Eight M6 screws of class 12.9 on a 30 mm circle clamp the thin steel cup of a strain wave gear to a robot's output flange, each with 12.5 kN, and this piece spreads their force over the cup's boss. The boss is 40 across with a 20 mm bore and is 3 thick; the flange's 19.99 nose passes through it and stands 1.0 proud, and beyond 40 mm the cup's diaphragm must stay free to flex. The joint passes 178 N m at peak, runs in grease, and 1,500 pieces are needed a year.

Pressure under the screw heads decides the material. A 10 mm head on a 6.6 hole bears on 44 mm², so 12.5 kN gives about 280 MPa. C45 steel takes that; an aluminium disc would be dented and the screws would lose their preload.

It is a disc turned from bar, 40 across and 3 thick, drilled and blackened. The diameter equals the boss, so the heads are supported to within 0.2 mm of their outer edge and nothing touches the diaphragm. A recess of 20 x 1.3 slips over the flange's nose and centres the disc, with 0.3 left above the nose so that the disc seats on the boss and not on the nose.

That recess would trap air and grease as the disc goes on, so a 2.5 mm vent is drilled 4 mm off centre.

The part in CadQuery (millimetres):

```python
"""Shoulder spacer."""

import cadquery as cq

CLEAR = {3: 3.4, 4: 4.5, 5: 5.5, 6: 6.6, 8: 9.0}  # ISO 273
CUP_SCREWS = 8
SPACER_T = 3
SPACER_RECESS = 1.3

boss_d, boss_bore, cup_pcd, cup_m = 40, 20, 30, 6

# Piloted on the flange's nose; it bears inside the flexspline's boss, clear of the diaphragm.
spacer = (
    cq.Workplane("XY")
    .circle(boss_d / 2)
    .extrude(SPACER_T)
    .faces("<Z").edges().chamfer(0.4)
    .faces(">Z").edges().chamfer(0.2)
    .faces("<Z").workplane().hole(boss_bore, SPACER_RECESS)
    .faces("<Z").edges(cq.selectors.RadiusNthSelector(0)).chamfer(0.2)
)

# The vent lets out the air that the spacer traps on the flange's nose.
result = (
    spacer
    .faces(">Z").workplane(origin=(0, 0, SPACER_T))
    .polarArray(cup_pcd / 2, 0, 360, CUP_SCREWS)
    .hole(CLEAR[cup_m])  # screws
    .faces(">Z").workplane(origin=(0, 0, SPACER_T))
    .pushPoints([(4, 0)])
    .hole(2.5)  # air vent
)
```
